A soft silicone O-ring, 32 mm bore and 4 mm cord, has to drive a wheel pulley by friction. Design the disc that carries it. Distances are outward from the outer face of the leg plate behind it.

The shaft comes through a 7 mm hole, recessed 9 x 1.5, and ends at 2.6. Its last 3.7 mm has flats 4.4 apart on a 5.8 diameter, and its end takes an ST2.2 screw with a head 4.2 across and 1.8 high. The pulley's axis is 49.5 away; its groove is 59.8 across at the floor, with its middle at 3.4. The ring should overlap that groove by about 1.1, half of which bearing play gives back.

Torque reaches 0.15 N·m. Children also rivet other pieces flat against the outside, at 6.4, so include our 7 mm holes (recess 9) and 4 mm holes (recess 5.2) at 12 mm from the centre. We need 40,000 a year.

The ring's size on the disc follows from the centres: 49.5 - 29.9 + 1.1 gives an outer radius of 20.7 mm. Less the 4 mm cord, the groove's floor is 33.4 mm across, so the 32 mm ring is stretched by 1.4 mm and grips.

The disc is 35 mm across and 5.6 mm thick, which keeps it 0.6 mm off the leg plate and just inside the layer where other pieces lie. That is too thin to hold the shaft's flats properly, so an 8 mm hub stands out 1.5 mm on the inside and enters the plate's recess with 0.5 mm to spare all round. The flats then engage over 3.5 mm.

The shaft ends against a 1.2 mm web, and the screw clamps through it. Its head sits in a conical dish 2.4 mm deep, so nothing stands proud. Round the hub the inside is cored out to avoid a thick lump. Four holes of each size alternate on the 12 mm radius. ABS, injection moulded.

The part in build123d (millimetres):

```python
"""Drive disc."""

from functools import cache
from math import cos, radians, sin
from build123d import *

DRAFT = 0.5
CLEAR_D = 2.4
PITCH, LAYER = 12, 6
HOLE_D, RECESS_D, RECESS_H = 7, 9, 1.5
SMALL_D, SMALL_RECESS_D, SMALL_RECESS_H = 4, 5.2, 1.2  # for rivets of the 6 mm system
LEAD_IN = 0.3
EDGE_BREAK = 0.4
DISC_D, DISC_T, DISC_CONE_D, DISC_FLOOR_D, DISC_CONE_H = 35, 5.6, 12, 7.5, 2.4
DISC_HUB_D, DISC_HUB_H, DISC_WEB_T, DISC_CORE_D = 8, 1.5, 1.2, 12.8  # the hub has 0.5 of room in the leg plate
RING_BORE, RING_CORD, RING_STRETCH = 32, 4, 1.4
JOURNAL_D = 6
SHAFT_FLATS = 4.4


def polar(r, angle, about=(0, 0)):
    return about[0] + r * cos(radians(angle)), about[1] + r * sin(radians(angle))


def outline(points):
    with BuildSketch() as sketch:
        with BuildLine():
            Polyline(*points, close=True)
        make_face()
    return sketch.sketch


def turned(profile):
    """A body of revolution about z, from (radius, z) corners."""
    with BuildPart() as body:
        revolve(Plane.XZ * outline(profile), Axis.Z)
    return body.part


@cache
def through_hole(small=False, blend=0):
    """The room of a kit hole in a plate whose middle lies at z = 0: a bore, recessed from both faces; blend breaks its mouths."""
    r, big, deep = (SMALL_D / 2, SMALL_RECESS_D / 2, SMALL_RECESS_H) if small else (HOLE_D / 2, RECESS_D / 2, RECESS_H)
    floor = LAYER / 2 - deep
    mouth = [(big, LAYER / 2 - blend), (big + 2 * blend, LAYER / 2 + blend)] if blend else [(big, LAYER / 2 + 1)]
    half = [(r, floor - LEAD_IN), (r + LEAD_IN, floor), (big, floor), *mouth, (0, mouth[-1][1])]
    return turned([(x, -z) for x, z in half[::-1]] + half)


def cut_at(tool, places):
    with Locations(*places):
        add(tool, mode=Mode.SUBTRACT)


def round_of(r, first=0, count=4):
    return [polar(r, first + k * 360 / count) for k in range(count)]


def double_d(d, flats):
    with BuildSketch() as sketch:
        Circle(d / 2)
        Rectangle(flats, 2 * d, mode=Mode.INTERSECT)
    return sketch.sketch


@cache
def make_drive_disc():
    """Carries the rubber ring; its hub takes the flats of the output shaft.
    z = 0 is the middle of the disc's thickness, 3.4 outward from the leg plate's outer face; +z points outward."""
    top, floor = DISC_T / 2, DISC_T / 2 - DISC_CONE_H
    with BuildPart() as disc:
        Cylinder(DISC_D / 2, DISC_T)
        fillet(disc.edges().filter_by(GeomType.CIRCLE), EDGE_BREAK)
        Torus((RING_BORE + RING_STRETCH + RING_CORD) / 2, RING_CORD / 2, mode=Mode.SUBTRACT)
        add(turned([(0, floor), (DISC_FLOOR_D / 2, floor), (DISC_CONE_D / 2, top), (0, top)]), mode=Mode.SUBTRACT)
        with BuildSketch(Plane.XY.offset(floor - DISC_WEB_T)):
            Circle(DISC_CORE_D / 2)
        extrude(amount=-LAYER, mode=Mode.SUBTRACT)
        with BuildSketch(Plane.XY.offset(floor - DISC_WEB_T)):
            Circle(DISC_HUB_D / 2)
        extrude(amount=-(floor - DISC_WEB_T + top + DISC_HUB_H), taper=DRAFT)
        extrude(Pos(0, 0, floor - DISC_WEB_T) * double_d(JOURNAL_D - 0.1, SHAFT_FLATS + 0.06), -LAYER, taper=-DRAFT, mode=Mode.SUBTRACT)
        Cylinder(CLEAR_D / 2, LAYER, mode=Mode.SUBTRACT)
        cut_at(through_hole(), round_of(PITCH))
        cut_at(through_hole(small=True), round_of(PITCH, 45))
    return disc.part


result = make_drive_disc()
```
